- Last idler of a servo's train, driving the output wheel. z from the case's underside.
- Runs on a greased, fixed 1.5 mm steel pin.
- Input: acetal pinion, 9 teeth, module 0.4, 20°, shift +0.6, centres 9.0, z 27.3 to 30.7. Ratio 35 : 9.
- Output: acetal wheel, 26 teeth, module 0.6, no shift, centres 11.0, z 23.1 to 27.3. Ratio 26 : 11. Above that wheel its shaft has a radius of 3.3 mm.
- Thrust faces: another gear at z 23.0 below; above, a boss of 1.8 mm radius round the pin at z 29.6, which supports the pin's end.
- The rest of the ceiling is at z 31.0.
- Torque 0.24 N m in the worst stall, often repeated.
- 200,000 are needed each year.

With 0.24 N m on a pinion of 3.3 mm pitch radius, one tooth carries at most about 73 N. I estimate 64 MPa at the pinion's root and 65 at the wheel's. Acetal yields at 65, so this gear is moulded in PA6-GF30, which bears about 100 when damp. That is for a single load; over a million loads it falls to roughly half, below the 65 here. How many stalls the teeth outlast is therefore open: damp gears from the first shots must be stalled repeatedly at 0.24 N m before production starts. Both mates are acetal, so the tooth shifts leave them the thicker teeth.

The pinion points down, 11 teeth from z 23.1 to 27.7, to meet the full face of the output wheel. The 35-tooth wheel sits on top, 3.0 mm thick and 14.85 mm across. It passes 0.4 mm over the output wheel and clears its shaft by just under 0.3 mm.

A dish 1.2 mm deep in the top takes in the ceiling's boss with 0.1 mm of end play. The gate lies on the dish's floor, with its stub below the wheel's top face. The bore is 1.53 mm.

The part in build123d (millimetres):

```python
"""Third gear."""

import math
from build123d import *

LEAD_IN = 0.3
ROOT_R = 0.3
OUTPUT_X, CENTRE_X, END_X = 9.7, -1.3, -10.3
PIN_BOSS_TOP = 19.9
PRESSURE_ANGLE = 20.0
BACKLASH = 0.03  # with the bearings' play it leaves 1.2 degrees at the output
STAGE_3 = dict(module=0.4, centres=CENTRE_X - END_X, pinion=(9, 0.6, 4.7, 3.0), wheel=(35, -0.06, 14.85, 13.15))
STAGE_4 = dict(module=0.6, centres=OUTPUT_X - CENTRE_X, pinion=(11, -0.16, 7.75, 5.4), wheel=(26, 0.0, 16.2, 14.0))
END_PLAY, WHEEL_GAP = 0.1, 0.4  # at each thrust face, and between wheels that pass over each other
GEAR_BORE = 1.53  # formed on ground core pins, which are sized at the first shots to hold +0.02
FIRST_FACE, SECOND_FACE, THIRD_FACE, OUTPUT_FACE = 1.0, 1.3, 3.0, 4.2
FIRST_Z = PIN_BOSS_TOP + END_PLAY
SECOND_Z = FIRST_Z + FIRST_FACE + WHEEL_GAP
THIRD_Z = OUTPUT_Z = SECOND_Z + SECOND_FACE + WHEEL_GAP
THIRD_WHEEL_Z = OUTPUT_Z + OUTPUT_FACE + WHEEL_GAP
TRAIN_TOP = THIRD_WHEEL_Z + THIRD_FACE
DISH_R, DISH_DEPTH = 5.4, 1.2
THIRD_GATE_R = 3.5
GATE_D = 1.2
GATE_SINK = 0.1
DOWN = (Align.CENTER, Align.CENTER, Align.MAX)


def lean(height, angle):
    """How far a drafted wall leans over its height."""
    return height * math.tan(math.radians(angle))


def polar(r, degrees):
    return r * math.cos(math.radians(degrees)), r * math.sin(math.radians(degrees))


def level(z):
    return Plane.XY.offset(z)


def bore(d, depth, lead_in, taper=0.0, flare=0.6):
    """A flat-bottomed hole from z = 0 down, with a lead-in; it narrows by the taper."""
    with BuildPart() as hole:
        with BuildSketch(Plane.XZ):
            Polygon((0, 0), (0, -depth), (d / 2 - lean(depth, taper), -depth), (d / 2, -lead_in), (d / 2 + flare * lead_in, 0), align=None)
        revolve(axis=Axis.Z)
    return hole.part


def rings(part, z):
    """The whole circles among a part's edges at that height."""
    return part.edges().filter_by(GeomType.CIRCLE).filter_by_position(Axis.Z, z - 0.01, z + 0.01).filter_by(lambda edge: edge.is_closed)


def upward(x, y, z):
    """The place of a hole that is entered from below."""
    return Location((x, y, z), (180, 0, 0))


def gear_outline(stage, member, toward, z):
    """Involute teeth with round roots. A pinion points a tooth, and a wheel a gap, toward its mate."""
    module, (teeth, shift, tip_d, root_d), alpha = stage["module"], stage[member], math.radians(PRESSURE_ANGLE)
    base, tip, root = module * teeth / 2 * math.cos(alpha), tip_d / 2, root_d / 2
    involute = lambda a: math.tan(a) - a
    half = lambda r: math.degrees((math.pi / 2 + 2 * shift * math.tan(alpha) - BACKLASH / module / 2) / teeth + involute(alpha) - involute(math.acos(min(base / r, 1))))
    foot, pitch = max(base, root + 0.3 * module), 360 / teeth
    flank = (foot, foot + 0.45 * (tip - foot), tip)
    edges = []
    for k in range(teeth):
        mid = toward + pitch * (k + (0.5 if member == "wheel" else 0))
        for side in (-1, 1):
            edges.append(Edge.make_three_point_arc(*(polar(r, mid + side * half(r)) for r in flank)))
        edges.append(Edge.make_line(polar(tip, mid - half(tip)), polar(tip, mid + half(tip))))
        edges.append(Edge.make_three_point_arc(polar(foot, mid + half(foot)), polar(root, mid + pitch / 2), polar(foot, mid + pitch - half(foot))))
    with BuildSketch(level(z)) as gear:
        make_face(edges)
    return gear.sketch


with BuildPart() as gear:
    extrude(gear_outline(STAGE_4, "pinion", 0, THIRD_Z), THIRD_WHEEL_Z - THIRD_Z)
    extrude(gear_outline(STAGE_3, "wheel", 180, THIRD_WHEEL_Z), TRAIN_TOP - THIRD_WHEEL_Z)
    with Locations((0, 0, TRAIN_TOP)):
        Cone(DISH_R - 0.2, DISH_R, DISH_DEPTH, align=DOWN, mode=Mode.SUBTRACT)
    fillet(rings(gear, TRAIN_TOP - DISH_DEPTH), ROOT_R)
    # The gate's stub stands in the dish, clear of the cover
    with Locations((THIRD_GATE_R, 0, TRAIN_TOP - GATE_SINK)):
        Cylinder(GATE_D / 2, DISH_DEPTH, align=DOWN)
    with Locations(upward(0, 0, THIRD_Z)):
        add(bore(GEAR_BORE, TRAIN_TOP - THIRD_Z, LEAD_IN), mode=Mode.SUBTRACT)

result = gear.part
```
